The tail boom of a vertical take-off drone is a 7075 tube, 38 mm outside with a 1 mm wall. A 24 mm hole in its top lets the cables up to a connector. The hole lies where the boom bends most, so the tube needs reinforcing there.

Distances are from the hole's centre.

- Wing saddles grip the boom on both sides. Their nearest faces are 88 mm ahead and 74 mm behind.
- With both lift motors at full thrust, the boom carries 98 N m at the hole, which tends to bend its ends upward.
- The hole must stay open at its full 24 mm.
- The connector's plastic seat, 30 mm long, will be shaped to sit on top of this part.
- Aircraft weight is tight. Two per aircraft, 120 a year.

Without help, the holed boom has a second moment of about 10,100 mm⁴. Its stress beside the hole is 98,000 × 19.7 / 10,100 = 191 MPa, before the concentration at the edge, which can double or treble it.

A thicker boom would add weight over its whole length. A short sleeve adds metal only where the hole is. Drawn 7075 tube of 1 5/8 inch, 41.28 mm outside with a 1.5 mm wall, slides over the boom with 0.14 mm all round for glue. It only has to be sawn, drilled and anodised.

With the sleeve the second moment rises to about 30,400 mm⁴ and the stress falls to 98,000 × 21.7 / 30,400 = 70 MPa. The sleeve is 80 mm long, so 28 mm of bond remains on each side of the hole to bring the load in and out. It also stays clear of both saddles.

CAD program (CadQuery, mm):

```python
"""Boom doubler. Bonded round the boom between the saddles, where the plug's hole weakens it.

x runs aft along the boom's axis and z up; the hole's centre is at x = 146, not at the origin.
"""

import cadquery as cq

BOOM_PLUG_X = 146
DOUBLER_D = 41.28
DOUBLER_WALL = 1.5
DOUBLER_LENGTH = 80
PLUG_HOLE_D = 24
PLUG_HOLE_DEPTH = 12

x0 = BOOM_PLUG_X - DOUBLER_LENGTH / 2

doubler = (
    cq.Workplane("YZ", origin=(x0, 0, 0))
    .circle(DOUBLER_D / 2)
    .circle(DOUBLER_D / 2 - DOUBLER_WALL)
    .extrude(DOUBLER_LENGTH)
)

# The plug's hole goes through the upper wall only.
plug_hole = (
    cq.Workplane("XY", origin=(BOOM_PLUG_X, 0, DOUBLER_D / 2))
    .circle(PLUG_HOLE_D / 2)
    .extrude(-PLUG_HOLE_DEPTH)
)

result = doubler.cut(plug_hole)
```
